This is the handle of a folding waiter's corkscrew: lifted at its tail, 99 mm from the main pivot, it pulls 400 N (600 N once) through a worm pin 22 mm towards the tail and 6.2 mm below that pivot, both pins being 2.8 mm. Measured from the main pivot, it houses a 1.5 mm knife reaching 30 mm back above, and below it a bowed spring pack 4.5 mm wide ending 42 mm back, a worm heel 4.9 mm thick, and a worm 9.2 mm across whose point, 94 mm back, must be covered. A steel lever straddles the head with faces 10.6 mm apart and needs a 7 mm wave washer in a 0.6 mm gap on one side; the tool gets wet, may be 135 mm long, and is wanted cheaply at 200,000 a year.

The tail needs 400 × 22.9 / 99 = 92 N. Over the first finger scallop, 57 mm from the pivot, that bends the handle with 92 × 42 = 3.9 N·m.

Zinc die casting, satin chromed, gives slot, pocket, spring seat and groove in one shot, which keeps it cheap. It is parted in the middle plane, with a slide above and one below. The slot therefore has 1° of draft and the pocket 1.5°.

The groove shields the worm's point from the sides and thins the casting. Its roof is about 2.5 mm thick near the rear, but 4.8 mm over the first scallop, where the section is shallow. At the worm pin the pocket's walls run parallel, 5 mm apart, to guide the heel.

The head is 10 mm wide, with low bosses that keep the lever off the plating and a sunk seat for the washer. Edges under the fingers are rounded, 0.7 mm outside and 0.4 mm inside.

The model, in FreeCAD:

```python
"""Handle."""

import math
import FreeCAD as App
import Part
from FreeCAD import Vector

RIVET_D = 2.8
PLAY = 0.1
HOLE_D = RIVET_D + PLAY
PIN_AT, SINK_D = (22, -6.2), 4.2  # the worm's flush rivet
WASHER_GAP = 0.6
WASHER_SEAT_D = 7.4
STATIONS = [
    ((-4.5, 5.3), (-4.5, -8), 4.5, 3.5), ((-1.5, 8.5), (-1.5, -9.5), 5.1, 4), ((2.5, 11), (2.5, -11), 5.7, 4.5),
    ((7, 11.4), (7, -12.5), 6, 4.5), ((14, 10.1), (14, -14), 6.2, 4), ((22, 8.7), (22, -14.5), 6.3, 4),
    ((29, 8), (29, -13), 6.3, 3.8), ((35, 7.9), (35, -11), 6.3, 3.5), ((43, 6.1), (43, -10), 6.3, 3.2),
    ((51, 4.8), (51, -9), 6.2, 3), ((60, 4.6), (60, -8), 6.1, 3), ((70, 5.4), (70, -7), 6.1, 3),
    ((81, 6.3), (80, -6), 6.1, 3), ((91, 5.7), (88, -7.5), 6, 3), ((99.7, 2.8), (94.5, -9.5), 5.7, 3),
    ((106.2, -1.5), (100.3, -10), 5.1, 3), ((110.6, -6.3), (105.2, -11.3), 4.2, 2.8), ((112.8, -10.4), (108.3, -13.1), 3.1, 2.5),
    ((113.1, -12.9), (109.8, -14.7), 2.1, 2.2), ((112.3, -14.7), (111.2, -15.2), 0.7, 2)]
LUG = [(-9, -4.5), (15, -4.5, 6), (23.6, -12, 3.5), (27.5, -6.3, 2), (31, -6.3)]  # carries the worm rivet and stops the folded arm
FINGER_SCALLOPS = [
    [LUG[-1], (38, -6.2), (45, -5.7), (50, -4.4), (54, -2.9), (57, -2.1), (59.5, -3.2), (62, -4.5), (65, -4.2), (70, -3.2),
     (75, -2.1), (80, -1), (84, -0.6), (88, -1.4), (92, -3.8), (94.6, -7.2)],
    [(94.6, -7.2), (99, -5.8), (103, -6.9), (106.5, -10.1), (109.6, -16)]]
SPUR_R, RAIL_R = 1, (0.7, 0.4)  # the edges that the fingers lift are rounded, outside and inside
THUMB_AT, THUMB_R, THUMB_CROWN = (21, 6.9), 36, 2
HEAD_R, HEAD_CROWN, HEAD_EDGE_R, HEAD_HALF = 7.6, 0.15, 2.2, 5
RECESS = [(-12, -14), (-12, 8.7), (3.6, 8.7, 9), (16, -0.7, 22), (30.9, -0.7, 1.2), (31.5, -8), (31.5, -14)]
BOSS_D, BOSS_HALF = (10, 9), 5.2  # foot and face of the cones that keep the cheeks off the plating
SLOT_W, SLOT_DRAFT, SLOT_FLOOR, ROOF = 1.7, 1, 4.3, -1
SLOT = [(-9, -20), (5.5, -20), (6.8, SLOT_FLOOR, 0.6), (30.8, SLOT_FLOOR, 0.6), (31.5, 20), (-9, 20)]
POCKET_W, POCKET_DRAFT, POCKET_FILLET = 5, 1.5, 0.3
POCKET = [(-3.5, -20), (-2.9, -3.4), (0, -2.8), (2.5, ROOF, 0.5), (8.5, ROOF, 0.5), (9, 2.2, 1), (31.5, 2.2, 1), (32.5, 5, 1), (38.5, 4.4, 1),
          (39, 0.4), (42.3, 0.4), (43, -20)]
GUIDE_LENGTH, GUIDE_TOP = 9, -3  # the walls are parallel where they guide the heel
GROOVE = [(44.2, 3.2, 4.8, 9.5), (51, 1, 4.8, 7), (58, -0.2, 4.8, 5), (70, 2, 4.8, 7), (82, 3.8, 4.6, 9.5), (92, 3, 4.1, 11), (99, 0.4, 3.6, 12),
          (104, -4, 3, 12), (107.5, -12.5, 2.2, 12)]
GROOVE_MOUTH = [(34, -4.5, 3.8, 3), (46, -2.6, 4.3, 4)]
GROOVE_DRAFT, RIB_T = 3, 2  # a rib across the groove stops the folded worm
SHEET = 1.2
ARM_HALF = 6.5
INNER_HALF = ARM_HALF - SHEET
WIRE_D = 3
COIL_R = 3.1
COIL_PITCH = 10.8
SHANK, LEAD_IN = 10.3, 10.3


def rounded(corners):
    """The edges of a line through corners, rounded where they have a radius."""
    points = [Vector(c[0], 0, c[1]) for c in corners]
    edges, last = [], points[0]
    for before, at, after, corner in zip(points, points[1:], points[2:], corners[1:]):
        if corner[2:]:
            radius = corner[2]
            back, on = [(p - at).normalize() for p in (before, after)]
            half_angle = back.getAngle(on) / 2
            reach = radius / math.tan(half_angle)
            start, end = at + back * reach, at + on * reach
            middle = at + (back + on).normalize() * (radius / math.sin(half_angle) - radius)
            edges.append(Part.LineSegment(last, start).toShape())
            edges.append(Part.Arc(start, middle, end).toShape())
            last = end
        else:
            edges.append(Part.LineSegment(last, at).toShape())
            last = at
    edges.append(Part.LineSegment(last, points[-1]).toShape())
    return edges


def outline(corners):
    """A closed side outline through corners."""
    return Part.Wire(rounded([*corners, corners[0]]))


def prism(wire, reach):
    """A closed outline extruded by reach, both ways."""
    return Part.Face(wire).translated(reach * -1).extrude(reach * 2)


def station(back, belly, half, fullness):
    """The handle's section between a point on its back and one on its belly."""
    back, belly = [Vector(x, 0, z) for x, z in (back, belly)]
    full = lambda v: math.copysign(round(abs(v), 9) ** (2 / fullness), v)
    turns = [math.radians(quarter + a) for quarter in (180, 270, 0, 90) for a in (45, 76, 90, 104)]
    points = [(back + belly) * 0.5 + (back - belly) * (0.5 * full(math.sin(t))) + Vector(0, half * full(math.cos(t)), 0) for t in turns]
    curve = Part.BSplineCurve()
    curve.interpolate(Points=points, PeriodicFlag=True, Parameters=[float(i) for i in range(len(points) + 1)])
    return Part.Wire([curve.toShape()])


def barrel(radius, crown, half):
    """A roller about y, whose ends are larger than its middle by crown."""
    top, bottom = Vector(radius + crown, half, 0), Vector(radius + crown, -half, 0)
    side = Part.Arc(top, Vector(radius, 0, 0), bottom).toShape()
    rest = Part.makePolygon([bottom, Vector(0, -half, 0), Vector(0, half, 0), top])
    return Part.Face(Part.Wire([side, *rest.Edges])).revolve(Vector(0, 0, 0), Vector(0, 1, 0), 360)


def blade(corners, halves):
    """A side outline as a blade, with its half widths at some levels."""
    section = [Vector(0, half, level) for half, level in halves]
    section += [Vector(0, -half, level) for half, level in reversed(halves)]
    across = Part.makePolygon(section + section[:1])
    return prism(outline(corners), Vector(0, 8, 0)).common(prism(across, Vector(50, 0, 0)))


def loft(sections):
    return Part.makeLoft(sections, True, False, False, 8)


def groove_section(x, roof, half, height):
    tilt = math.radians(GROOVE_DRAFT)
    top = Vector(x, 0, roof)
    centre = top - Vector(math.sin(tilt), 0, math.cos(tilt)) * height
    side = Vector(0, half, 0)
    # the major axis comes first
    if height > half:
        ellipse = Part.Ellipse(top, centre - side, centre)
    else:
        ellipse = Part.Ellipse(centre + side, top, centre)
    return Part.Wire([ellipse.toShape()])


def spur_centre(run, parameter):
    """The centre of a spur's rounding that touches a scallop there."""
    return run.valueAt(parameter) + Vector(0, -1, 0).cross(run.tangentAt(parameter)) * SPUR_R


def spur_end(run, other, near, far):
    """The parameter at which the spur's rounding leaves a scallop, between two fractions of its range."""
    first, last = run.FirstParameter, run.LastParameter
    near, far = [first + fraction * (last - first) for fraction in (near, far)]
    for _ in range(40):
        middle = (near + far) / 2
        if Part.Vertex(spur_centre(run, middle)).distToShape(other)[0] < SPUR_R:
            near = middle
        else:
            far = middle
    return near


def rails(part, skin):
    """The edges along the handle's underside in which a skin ends."""
    shells = [skin.Shells[0], underside.Shells[0]]
    found = []
    for edge in part.Edges:
        if edge.Degenerated:
            continue
        middle = Part.Vertex(edge.valueAt((edge.FirstParameter + edge.LastParameter) / 2))
        if all(middle.distToShape(shell)[0] < 0.01 for shell in shells):
            found.append(edge)
    return found


# All that lies below the handle's lower edge
runs = []
for run in FINGER_SCALLOPS:
    curve = Part.BSplineCurve()
    curve.interpolate([Vector(x, 0, z) for x, z in run])
    runs.append(curve.toShape())
long_run, short_run = runs
long_end = spur_end(long_run, short_run, 1, 0.95)
short_start = spur_end(short_run, long_run, 0, 0.2)
long_scallop = long_run.Curve.toShape(long_run.FirstParameter, long_end)
short_scallop = short_run.Curve.toShape(short_start, short_run.LastParameter)
spur_from, spur_to = long_run.valueAt(long_end), short_run.valueAt(short_start)
centre = spur_centre(long_run, long_end)
spur_tip = centre + ((spur_from + spur_to) * 0.5 - centre).normalize() * SPUR_R
spur = Part.Arc(spur_from, spur_tip, spur_to).toShape()
front, rear = LUG[0], FINGER_SCALLOPS[-1][-1]
surround = Part.makePolygon([Vector(x, 0, z) for x, z in (rear, (rear[0], -20), (front[0], -20), front)])
below = Part.Wire([*rounded(LUG), long_scallop, spur, short_scallop, *surround.Edges])
underside = prism(below, Vector(0, 8, 0))

gain = 25 * math.tan(math.radians(POCKET_DRAFT))
pocket = blade(POCKET, [(POCKET_W / 2 + gain, GUIDE_TOP - 25), (POCKET_W / 2 - gain, GUIDE_TOP + 25)])
pocket = pocket.makeFillet(POCKET_FILLET, [e for e in pocket.Edges if abs(e.tangentAt(e.FirstParameter).y) < 0.5])
for y in (POCKET_W / 2, -POCKET_W / 2 - 1):
    pocket = pocket.cut(Part.makeBox(GUIDE_LENGTH, 1, 44, Vector(PIN_AT[0] - GUIDE_LENGTH / 2, y, -22)))

rib_at = Vector(PIN_AT[0] + SHANK + LEAD_IN + 1.5 * COIL_PITCH, 0, PIN_AT[1] + COIL_R + WIRE_D / 2)
rib_half = (RIB_T + 1) / 2
rib_tip = rib_half - 5 * math.tan(math.radians(2 * GROOVE_DRAFT))
rib_corners = [(-rib_tip, 0), (rib_tip, 0), (rib_half, 5), (-rib_half, 5), (-rib_tip, 0)]
rib = prism(Part.makePolygon([rib_at + Vector(x, 0, z) for x, z in rib_corners]), Vector(0, 6, 0))
groove = (
    loft([groove_section(*row) for row in GROOVE])
    .fuse(loft([groove_section(*row) for row in GROOVE_MOUTH]))
    .cut(rib)
)

# The handle's body
skin = loft([station(*s) for s in STATIONS])
body = skin.cut(underside)
body = body.makeFillet(RAIL_R[0], rails(body, skin))
body = body.cut(barrel(THUMB_R, THUMB_CROWN, 7).translated(Vector(THUMB_AT[0], 0, THUMB_AT[1] + THUMB_R)))
head = barrel(HEAD_R, -HEAD_CROWN, INNER_HALF)
head = head.makeFillet(HEAD_EDGE_R, [e for e in head.Edges if abs(abs(e.CenterOfMass.y) - INNER_HALF) < 1e-4])
body = body.fuse(head)
for side in (1, -1):
    recess = Part.Face(outline(RECESS)).translated(Vector(0, side * HEAD_HALF, 0))
    body = body.cut(recess.extrude(Vector(0, side * 3, 0)))
for side in (1, -1):
    boss = Part.makeCone(
        BOSS_D[0] / 2, BOSS_D[1] / 2, BOSS_HALF - HEAD_HALF, Vector(0, side * HEAD_HALF, 0), Vector(0, side, 0)
    )
    body = body.fuse(boss)
body = body.cut(Part.makeCylinder(WASHER_SEAT_D / 2, 1, Vector(0, INNER_HALF - WASHER_GAP, 0), Vector(0, 1, 0)))

gain = 25 * math.tan(math.radians(SLOT_DRAFT))
slot = blade(SLOT, [(SLOT_W / 2 + gain, ROOF - 25), (SLOT_W / 2, ROOF), (SLOT_W / 2 + gain, ROOF + 25)])
handle = body.cut(slot).cut(pocket).cut(groove)
handle = handle.makeFillet(RAIL_R[1], rails(handle, groove))
handle = handle.cut(Part.makeCylinder(HOLE_D / 2, 2 * ARM_HALF, Vector(0, -ARM_HALF, 0), Vector(0, 1, 0)))
for side in (-1, 1):
    mouth, inward = Vector(PIN_AT[0], side * HEAD_HALF, PIN_AT[1]), Vector(0, -side, 0)
    bore = Part.makeCylinder(HOLE_D / 2, HEAD_HALF, mouth, inward)
    sink = Part.makeCone(SINK_D / 2, 0, SINK_D / 2, mouth, inward)
    handle = handle.cut(bore.fuse(sink))

result = handle
Part.show(result)
```
